The two beams of a machine bed end in the open at the rear. Each end gets a painted cover, and this part is the strip that wraps round it, seen from the side. Two flat plates close its sides and take their outline from it.

Positions: x from the first pair of feet toward the machine's front, z from the floor.

- Side plates: inner faces 158 apart.
- Beam end: slanted, from x -542 at z 800 to x -398 at z 550.
- A guide rail above the beam ends at x -510, its top at z 839. The cover should stand in front of that end.
- The next skirt panel starts at x -109, lower edge z 330; continue its line.
- Do not reach beyond x -650.
- No load but knocks from feet and trolleys. 120 a year.

A single strip of 2 mm DC01 does it, 158 mm wide so that it sits between the side plates, laser-cut and folded five times. DC01 folds cleanly at an inner radius of 2 mm and takes paint.

The profile follows what it covers. It starts at x -111, z 330, in line with the skirt, and rises in two slants that keep clear of the beam's slanted end. It then stands upright at x -600, with 56 mm of air to the beam's furthest corner. The top lies at z 905, above the rail, and is 55 mm deep, so the cover stands 35 mm in front of the rail's end. A 25 mm flange turned down at x -545 stiffens the last edge.

All bends are parallel, so the blank is a plain rectangle.

CAD program (build123d, mm):

```python
"""Horn band."""

from functools import cache
from build123d import *

FORE, AFT, FAR, NEAR, UP, DOWN = (Vector(v) for v in ((1, 0, 0), (-1, 0, 0), (0, 1, 0), (0, -1, 0), (0, 0, 1), (0, 0, -1)))
SHEET = 2
BEAM = (150, 250, 8)
BEAM_Y = 435
BEAM_IN = BEAM_Y - BEAM[0] / 2
PANEL_X = -110
PANEL_Y = 520
SKIRT_Z = 330
HORN = [(-545, 880), (-545, 905), (-600, 905), (-600, 680), (-400, 430), (-250, SKIRT_Z), (PANEL_X - 1, SKIRT_Z)]
DC01 = "steel DC01"
ORANGE = "#f08410 paint"
PIECES = {}


def listed(make, name, entry):
    make = cache(make)
    make.piece, PIECES[name] = name, entry
    return make


def title(make):
    return make.__name__.removeprefix("make_").replace("_", " ").capitalize()


def made(material, finish, **more):
    return lambda make: listed(make, title(make), {"folder": make.__name__.removeprefix("make_"), "material": material, "finish": finish, **more})


def folded(points, t, r=None):
    """The section of a bent sheet: one face runs through the points, the metal lies to their left, r is the inner radius."""
    points = [Vector(p) for p in points]
    left = [UP.cross(b - a).normalized() for a, b in zip(points, points[1:])]
    other = [p + (m + n) * (t / (1 + m.dot(n))) for p, m, n in zip(points, left[:1] + left, left + left[-1:])]
    face = Face(Wire.make_polygon(points + other[::-1]))
    for p, q, m, n in zip(points[1:], other[1:], left, left[1:]):
        for corner, radius in zip((q, p) if m.cross(n).Z > 0 else (p, q), (r or t, (r or t) + t)):
            face = face.fillet_2d(radius, [face.vertices().sort_by_distance(corner)[0]])
    return face


@made(DC01, ORANGE)
def make_horn_band():
    with BuildPart() as band:
        extrude(Plane.XZ * folded(HORN, SHEET), (PANEL_Y - SHEET - BEAM_IN) / 2, both=True)
    return band.part


result = make_horn_band()
```
